Each of the seven doors of an outdoor transformer kiosk is held open against wind by a flat arm between door and frame, which makes 1050 arms a year. With the door shut, its pivot on the door, a 9.8 mm shoulder 5.5 mm long, lies 160 mm along the door from the hinge axis and 28.5 mm inward, with the door's skin 17.6 mm from the pivot's centre; the other end carries an M8 screw whose shoulder slides in a slot parallel to the doorway, 94 mm inward of the hinge axis and from 150 to 467 mm along it. The slot's near end must stop the door at 110°, and a notch there catches the screw when wind pushes the door shut: 10 m/s puts 120 N on the largest door, 0.4 m from its hinge, against a lever of at least 69 mm at the arm.

The 110° stop sets the length. With the door there, the pivot has swung to 28 mm behind the hinge axis and 160 mm outside it, and from that point to the slot's near end is 310 mm. With the door shut, the same arm puts its screw at 463 mm, still inside the slot.

Wind loads the arm in compression with at most 120 x 0.4 / 0.069 = 0.7 kN. A section of 20 x 4.76 mm buckles at about 3.9 kN (π² x 210 000 x 180 / 310²), so flat S235 is enough. At the larger hole 48 mm² remain, or 15 MPa.

The thickness also has to be less than the 5.5 mm shoulder, or the pivot screw would clamp the arm. Half the width, 10 mm, keeps clear of the door's skin.

The holes differ: 10 mm turns on the shoulder, while 8.1 mm fits the M8 thread and lets the sliding screw's shoulder seat on the arm. Laser cutting gives outline and holes in one pass, and zinc protects them outdoors.

The part in FreeCAD (millimetres):

```python
"""Stay arm. The origin is not the hinge axis but the centre of the pivot hole, at half the thickness; x runs to the sliding screw's hole."""

import FreeCAD as App
import Part
from FreeCAD import Vector

FLAT_5 = 4.76
STAY_L = 310
STAY_W = 22
PIVOT_HOLE = 10
STAY_HOLE = 8.1

length = STAY_L
width = STAY_W - 2
thickness = FLAT_5
first = PIVOT_HOLE
second = STAY_HOLE

r = width / 2
z = -thickness / 2

outline = Part.Wire([
    Part.LineSegment(Vector(0, -r, z), Vector(length, -r, z)).toShape(),
    Part.Arc(Vector(length, -r, z), Vector(length + r, 0, z), Vector(length, r, z)).toShape(),
    Part.LineSegment(Vector(length, r, z), Vector(0, r, z)).toShape(),
    Part.Arc(Vector(0, r, z), Vector(-r, 0, z), Vector(0, -r, z)).toShape(),
])
bar = Part.Face(outline).extrude(Vector(0, 0, thickness))


def hole(d, x):
    """Hole through the bar at x."""
    return Part.makeCylinder(d / 2, thickness + 2, Vector(x, 0, z - 1))


bar = bar.cut(hole(first, 0))
bar = bar.cut(hole(second, length))

result = bar
Part.show(result)
```
